A cleaning robot shows its state by a coloured light in its top cover, and this part is the window over it. The light should be easy to see when lit and look like a plain dark strip when off.

The cover is ASA, 3 mm thick. It has an opening of 134 x 11 mm with 5 mm corner radii; take the middle of that as the datum. The light strip is fixed under the opening. The cover's flat top extends 15 mm forward of the datum and more than that to the rear. You may have a recess up to 1.5 mm deep round the opening, cut to your outline. The window must keep rain out and stand years of sun. There is no load but a hand or a wet cloth. We build 1,000 robots a year with one window each, and don't want a tool for it.

With no tool allowed, a flat window cut by laser from sheet is the obvious answer. Smoked acrylic looks dark over an unlit lamp, lets coloured light through and keeps well in the sun.

It needs a rim wide enough to glue and seal. I give it 3 mm all round the opening, so the outline is 140 x 17 mm. That reaches 8.5 mm forward of the middle, inside the 15 mm of flat cover. The corners have a radius of 8 mm, which makes the ends almost half round and follows the opening's own corners with the same rim.

The sheet is 2 mm thick. In a recess of 1.5 mm it stands 0.5 mm proud of the cover. The part has no holes or steps, so it comes off the laser finished.

The model, in CadQuery:

```python
"""Status lens. x runs forward, and the middle of the opening is at x = 104, y = 0; the underside, which lies on the recess's floor, is z = 0."""

import cadquery as cq

LENS_X, LENS_L, LENS_W, LENS_T = 104, 140, 17, 2

result = (
    cq.Workplane("XY", origin=(LENS_X, 0, 0))
    .rect(LENS_W, LENS_L)
    .extrude(LENS_T)
    .edges("|Z")
    .fillet(LENS_W / 2 - 0.5)
)
```
